This part carries a mower's front bumper face and lets it move 5 mm back on contact. Sizes run forward from its rear plane at rest, and sideways from the middle. Two fixed posts at ±45 mm, 7.8 mm thick at the tip and 8.4 mm at the root, end 23 mm forward with 12 mm washers. Springs 12 mm across, 12.5 mm long when fitted, push from 7.5 mm behind. Switches at ±22 mm sense 4 × 2 mm magnets flush with the rear plane. The face, 412 × 46 mm, meets it 8 mm forward and has screw posts at ±90 and ±170 mm that end 23 mm forward, for 4.2 × 16 mm screws with 8 mm heads; its top has a notch to be filled, 224 mm wide in front and 252 mm at the face's rear edge. Soft end pieces plug into 8 × 14 mm holes at ±195 mm, 6 mm below centre. A hit at one corner must register. Impact is 3.4 J, outdoors; 30,000 a year.

Posts, springs, magnets and face all meet here, so one stiff moulding in PA6-GF30 holds their positions together. It is a tray 8 mm deep, open to the front, with a 2.5 mm back and a 3 mm rim.

The guide sleeves run forward to the post tips, where the washers stop them. Their holes are slots, 9.6 mm wide and 8.2 mm high at the tip. Height play is about 0.4 mm, so the bumper does not droop. The 1.8 mm sideways lets it swing, and a knock at one corner moves that side alone.

Pockets 5 mm deep at the rear seat the springs. Deep wells take the face's screws forward to its posts, so short screws reach. A tongue along the top fills the face's notch. The part leaves the mould along the posts; a slide forms the pockets along its top.

The model, in build123d:

```python
"""Bumper carrier, where it sits in the mower: -y points forward, z up. Its rear plane at rest is y = -339, its mid-height z = 133."""

import math
from build123d import *

BUMPER_Y = (-381, -347, -339)
BUMPER_Z = 133
BUMPER_BACK = [(206, -23, 9), (206, 23, 9)]
BUMPER_POST_X, BUMPER_POST_Y, BUMPER_SCREWS, BUMPER_HALL_X = 45, -362, (90, -90, 170, -170), 22
BUMPER_POCKET = 5
BUMPER_END = (195, 127)
X = Vector(1, 0, 0)
Y = Vector(0, 1, 0)
SIDES = (1, -1)


def tan(degrees):
    return math.tan(math.radians(degrees))


def both(half):
    """A half outline, from bottom to top on the +x side, and its mirror image."""
    return [*half, *((-p[0], *p[1:]) for p in reversed(half) if p[0])]


def rect(w, h, r=0, x=0, y=0):
    return [(x + i * w / 2, y + j * h / 2, r) for i, j in ((1, -1), (1, 1), (-1, 1), (-1, -1))]


def shrunk(points, insets):
    """The corners of an anticlockwise outline after each side has moved inward."""
    out = []
    for k, p in enumerate(points):
        a, b = (p - points[k - 1]), (points[(k + 1) % len(points)] - p)
        m, n = Vector(-a.Y, a.X).normalized(), Vector(-b.Y, b.X).normalized()
        det = m.X * n.Y - m.Y * n.X
        out.append(p + Vector(insets[k - 1] * n.Y - insets[k] * m.Y, insets[k] * m.X - insets[k - 1] * n.X) / det)
    return out


def outline(corners, z=0, inset=0):
    """An anticlockwise outline through corners (x, y, radius), moved inward by inset."""
    points = shrunk([Vector(c[0], c[1], z) for c in corners], [inset] * len(corners))
    arcs = []
    for k, (p, c) in enumerate(zip(points, corners)):
        a, b = (points[k - 1] - p).normalized(), (points[(k + 1) % len(points)] - p).normalized()
        r = max(c[2] - math.copysign(1, b.cross(a).Z) * inset, 0.3) if len(c) > 2 and c[2] else 0
        half = math.radians(a.get_angle(b)) / 2
        arcs.append((p + a * (r / math.tan(half)), p + (a + b).normalized() * (r / math.sin(half) - r), p + b * (r / math.tan(half)), r))
    edges = []
    for k, (start, middle, end, r) in enumerate(arcs):
        if r:
            edges.append(Edge.make_three_point_arc(start, middle, end))
        edges.append(Edge.make_line(end, arcs[(k + 1) % len(arcs)][0]))
    return Wire(edges)


def stack(corners, levels, on=Plane.XY):
    """A solid through the outline at each (height, inset)."""
    return Solid.make_loft([on * outline(corners, z, inset) for z, inset in levels], ruled=True)


def slab(corners, z0, z1, draft=1, inset=0, on=Plane.XY):
    """The outline at z0, drawn to z1 with draft."""
    return stack(corners, [(z0, inset), (z1, inset + abs(z1 - z0) * tan(draft))], on)


def boss(x, y, z0, z1, d, draft=1, on=Plane.XY):
    """A round boss or core pin, d across at z0, with draft toward z1."""
    base, h = Plane(on.from_local_coords((x, y, z0)), x_dir=on.x_dir, z_dir=on.z_dir * math.copysign(1, z1 - z0)), abs(z1 - z0)
    return Solid.make_cone(d / 2, d / 2 - h * tan(draft), h, base) if draft else Solid.make_cylinder(d / 2, h, base)


def rod(x, y, z0, z1, d, on=Plane.XY):
    return boss(x, y, z0, z1, d, 0, on)


def join(*solids):
    add(list(solids))


def cut(*solids):
    add(list(solids), mode=Mode.SUBTRACT)


BUMPER_PLANE = Plane((0, 0, BUMPER_Z), x_dir=(-1, 0, 0), z_dir=Y)


def bumper_notch(grow=0):
    return slab([(112, -365, 4), (133, -338, 0), (-133, -338, 0), (-112, -365, 4)], BUMPER_Z + 12, BUMPER_Z + 30, 0, -grow)


def bumper_vents():
    """The row of shallow pockets along the carrier's top, and the slot in the middle of its tongue."""
    row = [slab(rect(17, 3.6, 0.8, x, BUMPER_Y[1] + 4), BUMPER_Z + 21.6, BUMPER_Z + 70, -0.6) for x in range(-114, 115, 19)]
    return [*row, slab(rect(4, 7, 1.2, 0, BUMPER_Y[1] - 13), BUMPER_Z + 20, BUMPER_Z + 70, -0.6)]


_, joint, back = BUMPER_Y
with BuildPart() as carrier:
    join(slab(both(BUMPER_BACK), joint, back, 1, 0, BUMPER_PLANE))
    cut(slab(both(BUMPER_BACK), joint - 1, back - 2.5, 1, 3, BUMPER_PLANE))
    # the tongue that shows in the face's notch
    tongue = Solid.extrude(Face(Wire.make_polygon([(-140, y, BUMPER_Z + z) for y, z in ((back - 2, 18.65), (back - 2, 21.5), (joint + 1, 21.5), (joint, 22.3), (joint - 6, 22), (-366, 20.1), (-366, 18.9))][::-1])), X * 280)
    join(tongue & bumper_notch(-0.4))
    for s in SIDES:  # guide sleeves, slotted so that a corner can give way alone; spring pockets, magnet cups and holes
        join(boss(s * BUMPER_POST_X, 0, back - 1, BUMPER_POST_Y, 16.6, 2, BUMPER_PLANE), boss(s * BUMPER_HALL_X, 0, back - 1, back - 4, 8, 1, BUMPER_PLANE))
        cut(slab(rect(9.6, 8.2, 4, s * BUMPER_POST_X), BUMPER_POST_Y, back, -0.55, on=BUMPER_PLANE), boss(s * BUMPER_POST_X, 0, back - BUMPER_POCKET, back + 1, 12.6, -1, BUMPER_PLANE))
        cut(rod(s * BUMPER_HALL_X, 0, back - 2, back + 1, 4.1, BUMPER_PLANE))
        cut(slab(rect(8, 14, 2, s * BUMPER_END[0], BUMPER_END[1] - BUMPER_Z), back - 3, back + 1, 0, on=BUMPER_PLANE))
    for x in BUMPER_SCREWS:  # wells of the face's screws
        join(boss(x, 0, back - 1, BUMPER_POST_Y, 14, 1, BUMPER_PLANE))
        cut(boss(x, 0, BUMPER_POST_Y + 2.5, back + 1, 9, -1, BUMPER_PLANE), rod(x, 0, BUMPER_POST_Y - 1, back, 4.6, BUMPER_PLANE))
    cut(*bumper_vents())

result = carrier.part
```
